Two of these join the push bar of a toddler's walker to its side panels. Distances run down the arm from the bar's axis.

- The bar is 18 mm round. Each end has a flat, 5 mm from the axis, over the last 4.5 mm, facing down the arm. The end face has a pilot for a 4 mm screw on its axis.
- The bar's end stops 5 mm short of the plane of the panel's inner face, against which the arm lies.
- Two 8 mm sleeve nuts join arm and panel, at 197 and 277 mm.
- A board's flat back lies parallel to the arm, 18 mm in front of the line through bar and nuts, from about 155 mm down. The arm may bear on it.
- The arm leans 65° from the floor. One arm may take a whole 100 N forward push.
- The shop routs no recess deeper than half the thickness.
- Indoor use, within reach of mouths. 40,000 a year.

Square to the arm, the push is 100 × sin 65° = 91 N. At the upper nut it makes 91 × 197 = 17.9 N·m, and that section sets the size. In 9 mm plywood, 36 mm wide, less an 8.2 mm hole, the stress is about 9 MPa. The 36 mm width also brings the front edge just onto the board's back.

With 5 mm of wood left beyond the bar's end, the 9 mm sheet gives a seat 4 mm deep, within the shop's limit. The seat is D-shaped, 18.4 mm across, so the bar's flat keys in it and the screw does not have to stop the bar from turning. The screw's head is countersunk in the outer face.

Both ends are full 18 mm rounds, which leaves almost 9 mm of wood around the seat. The arm is routed, its edges are rounded by 1.5 mm for the hands, and it is varnished.

The part in CadQuery (millimetres):

```python
"""Arm. Its y runs up the arm, with the bar's axis at y = 492, and the face that takes the bar lies on z = 0."""

import math

import cadquery as cq

PLY = 9  # thickness of the plywood
ROUND = 1.5
FRAME_SCREW = (4, 35)
CLEAR = {4: 4.5, 3: 3.5}
SUNK = 0.3  # heads lie this far under the face
ARM_W, ARM_BOLT_V, HANDLE_V = 36, (215, 295), 492
ARM_FOOT_V, ARM_BOLT_HOLE = 210, 8.2
HANDLE_SEAT_D = 18.4
HANDLE_SEAT = 4
HANDLE_FLAT = 5
FLAT_PLAY = 0.15
SEAT_CORNER = 1.5


def sink_d(screw):
    return 2 * (screw[0] + SUNK)


def arm_outline():
    return (
        cq.Workplane("XY")
        .center(0, (ARM_FOOT_V + HANDLE_V) / 2)
        .slot2D(HANDLE_V - ARM_FOOT_V + ARM_W, ARM_W, 90)
    )


def handle_seat():
    flat = HANDLE_FLAT + FLAT_PLAY
    half = math.sqrt((HANDLE_SEAT_D / 2) ** 2 - flat**2)
    return (
        cq.Workplane("XY")
        .moveTo(-half, HANDLE_V - flat)
        .threePointArc((0, HANDLE_V + HANDLE_SEAT_D / 2), (half, HANDLE_V - flat))
        .close()
        .extrude(HANDLE_SEAT)
        .edges("|Z")
        .fillet(SEAT_CORNER)
    )


arm = (
    arm_outline()
    .extrude(PLY)
    .faces("|Z")
    .edges()
    .fillet(ROUND)
    .faces(">Z")
    .workplane(origin=(0, 0, PLY))
    .pushPoints([(0, v) for v in ARM_BOLT_V])
    .hole(ARM_BOLT_HOLE)
    .cut(handle_seat())
    .faces(">Z")
    .workplane(origin=(0, HANDLE_V, PLY))
    .cskHole(CLEAR[FRAME_SCREW[0]], sink_d(FRAME_SCREW), 90)
)

result = arm
```
